A caliper's slider must not run off the end of its beam. Design the piece that stops it. Datum: beam end at x = 230, centreline y = 0, beam back z = 0, front z = 3.5.

- The slider's 2 mm thick floor slides along the beam's back and must stop at x 210 under a 100 N shove.
- A depth rod, 3 x 1.2 mm, runs in a groove in the back and must pass freely.
- Two M1.6 screws enter the beam from behind at x 226.4, y ±6.5. Their heads are 2.8 mm across and 0.8 mm high, and may not stand beyond z -2.
- The beam is 16 mm wide; its end corners are cut away beyond x 228 and |y| 5.5.
- A scale lies above z 2.5, within |y| 6.35.
- A roller, 13.2 mm across, stops with its centre at x 222.8, y -14, and sweeps the space behind the beam.
- Oily hands; 50,000 a year.

A plate across the beam's back can stop the slider and bridge the rod's groove at once. It is moulded in glass-filled nylon, 1.2 mm thick, so the 0.8 mm screw heads end level with z = -2.

The plate is 14 mm wide, which leaves the roller 0.4 mm, and widens to 16 mm only at the screws. These stand 1.5 mm from the edge, too near for closed holes, so they sit in 1.8 mm slots that open outward. The slots' sides still take the shove: the plate covers 1.3 mm of each screw's width, and 50 N on 1.3 x 1.2 mm is 32 MPa. The slider's floor meets about 12 x 1.2 mm of edge, at 7 MPa.

Two drafted lugs fill the beam's cut corners with 0.1 mm of play and locate the piece. They end 0.1 mm below the front face and are cut back where the scale passes.

CAD program (OpenSCAD, mm):

```openscad
// End stop. Bridges the depth rod and stops the slider.

$fn = 96;
eps = 0.01;

STROKE = 151;
BEAM_L = 230;
BEAM_W = 16;
BEAM_T = 3.5;
EDGE = BEAM_W / 2;
ROOT_NOTCH_D = 2;
RECESS_W = 13;
RECESS_D = 1.1;
SLIDER_L = 59;
SMALL_CLEAR = 1.8;
STOP_X = SLIDER_L + STROKE;
STOP_W = 14;  // narrow enough for the roller to pass
STOP_T = 1.2;
STOP_SCREWS = [for (side = [1, -1]) [BEAM_L - 3.6, side * RECESS_W / 2]];
// the stop's two lugs fill the corners of the beam, just below its faces
LUG_X = BEAM_L - 2;
LUG_Y = 5.5;
LUG_PLAY = 0.1;
MOULD_DRAFT = 0.75;

// Slots that run outward from screws which stand too near an edge for holes.
module screw_slots(screws, width, depth) {
    for (p = screws)
        translate([p[0], p[1], -depth - eps])
            linear_extrude(depth + 2 * eps)
                hull() {
                    circle(d = width);
                    translate([0, 2 * sign(p[1])]) circle(d = width);
                }
}

module corner_profile(play) {
    r = ROOT_NOTCH_D / 2;
    polygon(concat(
        [[LUG_X + play, EDGE]],
        [for (a = [180 : 360 / $fn : 270])
            [LUG_X + play + r + r * cos(a), LUG_Y + play + r + r * sin(a)]],
        [[BEAM_L - play, LUG_Y + play], [BEAM_L - play, EDGE]]
    ));
}

// The two corners of the beam's end that are cut away for the lugs of the end stop.
module beam_corners(height, play = 0) {
    for (side = [0, 1])
        mirror([0, side, 0])
            hull() {
                translate([0, 0, -eps])
                    linear_extrude(eps) corner_profile(play);
                translate([0, 0, height - eps])
                    linear_extrude(eps)
                        offset(delta = -height * tan(MOULD_DRAFT)) corner_profile(play);
            }
}

x = STOP_SCREWS[0][0];
end = BEAM_L - LUG_PLAY;

module stop_profile() {
    r = 1;
    hull() {
        for (side = [1, -1])
            translate([STOP_X + r, side * (STOP_W / 2 - r)]) circle(r);
        translate([x, -STOP_W / 2]) square([end - x, STOP_W]);
    }
    translate([x, -EDGE]) square([end - x, BEAM_W]);
}

module stop() {
    difference() {
        translate([0, 0, -STOP_T]) linear_extrude(STOP_T) stop_profile();
        screw_slots(STOP_SCREWS, SMALL_CLEAR, STOP_T);
    }
    beam_corners(BEAM_T - LUG_PLAY, LUG_PLAY);
}

module recess() {
    translate([BEAM_L - STOP_W / 2, -RECESS_W / 2, BEAM_T - RECESS_D])
        cube([STOP_W, RECESS_W, RECESS_D]);
}

difference() {
    stop();
    recess();
}
```
